Behind the bays of a delivery robot stand two uprights, left and right, preferably one design. Heights are from the floor.

Each stands between a deck at 255 and another at 911 and is held by one M5 screw on its axis at each end. Cross rails meet its inner face at 278.6 and 603.6; their M5 x 30 screws come through the upright from outside. Plastic side walls hang on its outer face by 3.5 mm tapping screws at 380 and 800. Straps that hold the bay liners lie on its rear face, with the same screws at 417.5, 437.5, 742.5 and 762.5.

A bay with its goods brings about 75 N to each rail end, jolts included. Keep within 25 mm square. 3,000 a year, dry indoor use.

Screws come at this piece from both ends and two sides, so I choose a section that can take them anywhere: an extruded 20 mm square tube in 6063-T6, with 2.5 mm walls and a core on four diagonal webs. The core has a 4.2 mm port, tapped M5 for 14 mm at each end, so the decks need no brackets. The piece is sawn to 656 mm.

The cross rails' screws pass through 5.5 mm holes. With an M5 x 30, 10 mm of thread is left for the rail. The webs run to the corners and do not back the middle of the wall, so the wall alone bears the screw's head, over a span of 15 mm. Tighten these screws to 2 N m and no more: that pulls with about 2 kN and bends a 20 mm length of the wall to about 160 MPa, just under the yield of 170 MPa. Friction at 0.2 then holds 400 N at each rail end, against 75 N.

The tapping screws have 2.8 mm pilots and bite in the wall and again in the core, so a thin wall is not their only hold. All cross holes go right through, so the same piece serves left and right. The loads are small beside what the section can carry.

The model, in build123d:

```python
"""Rear upright."""

import math
from build123d import *

X, Y, Z = Vector(1, 0, 0), Vector(0, 1, 0), Vector(0, 0, 1)
SIDES = (1, -1)  # right, left
CLEAR = {3: 3.4, 4: 4.5, 5: 5.5, 6: 6.6, 8: 9}  # ISO 273 clearance holes
WALL = 3
DRAFT = 1
DECK_Z = 251
DECK_T = 4
DECK_TOP = DECK_Z + DECK_T
ROOF_Z = 911
PROFILE = 20
PROFILE_WALL = 2.5
PORT_D = 4.2
REAR_UPRIGHT_Y = 170
FRAME_PILOT = 2.8
TAB_Z = (380, 800)
BAY_H = 285
BAY_MOUTH = -219
BAY_FLOORS = (285, 610)


def tan(degrees):
    return math.tan(math.radians(degrees))


def facing(point, way):
    """A place at point whose z axis points along way."""
    way = Vector(way)
    return Location(Plane(point, x_dir=Y if abs(way.X) > 0.9 else X, z_dir=way))


def barrel(points, way, d, length, draft=0, mode=Mode.ADD):
    """A cylinder from each point along way; with draft it widens as it goes."""
    with Locations(*(facing(p, way) for p in points)):
        if draft:
            Cone(d / 2, d / 2 + length * tan(draft), length, align=(Align.CENTER, Align.CENTER, Align.MIN), mode=mode)
        else:
            Cylinder(d / 2, length, align=(Align.CENTER, Align.CENTER, Align.MIN), mode=mode)


def bore(points, way, d, depth, draft=0):
    """A hole from each point along way; with draft it narrows as it goes."""
    barrel(points, way, d, depth, -draft, Mode.SUBTRACT)


BAY_MIDDLES = [z + BAY_H / 2 for z in BAY_FLOORS]


def bay_underside(y):
    return -WALL + (y - BAY_MOUTH) * tan(DRAFT)


def cross_rail_z(floor, y):
    """The middle of a cross rail whose front edge carries a bay's sloping floor."""
    return round(floor + bay_underside(y - PROFILE / 2 + 1) - PROFILE / 2 - 0.04, 1)


def frame_section():
    """A square tube whose screw port hangs on four diagonal webs."""
    inside = PROFILE - 2 * PROFILE_WALL
    with BuildSketch() as section:
        RectangleRounded(PROFILE, PROFILE, 1)
        with BuildSketch(mode=Mode.SUBTRACT) as voids:
            Rectangle(inside, inside)
            Circle(4, mode=Mode.SUBTRACT)
            for turn in (45, -45):
                Rectangle(2 * PROFILE, 1.8, rotation=turn, mode=Mode.SUBTRACT)
            fillet(voids.vertices(), 0.5)
        Circle(PORT_D / 2, mode=Mode.SUBTRACT)
    return section.sketch


PORT_THREAD = 14
UPRIGHT_L = ROOF_Z - DECK_TOP
STRAP_SCREW_Z = [z + e * 10 for z in BAY_MIDDLES for e in SIDES]

with BuildPart() as part:
    extrude(Plane.XY.offset(DECK_TOP) * frame_section(), amount=UPRIGHT_L)
    bore([(0, 0, DECK_TOP)], Z, 5, PORT_THREAD)
    bore([(0, 0, ROOF_Z)], -Z, 5, PORT_THREAD)
    bore([(-PROFILE / 2, 0, cross_rail_z(z, REAR_UPRIGHT_Y)) for z in BAY_FLOORS], X, CLEAR[5], PROFILE)
    bore([(PROFILE / 2, 0, z) for z in TAB_Z], -X, FRAME_PILOT, PROFILE)
    bore([(0, PROFILE / 2, z) for z in STRAP_SCREW_Z], -Y, FRAME_PILOT, PROFILE)

result = part.part
```
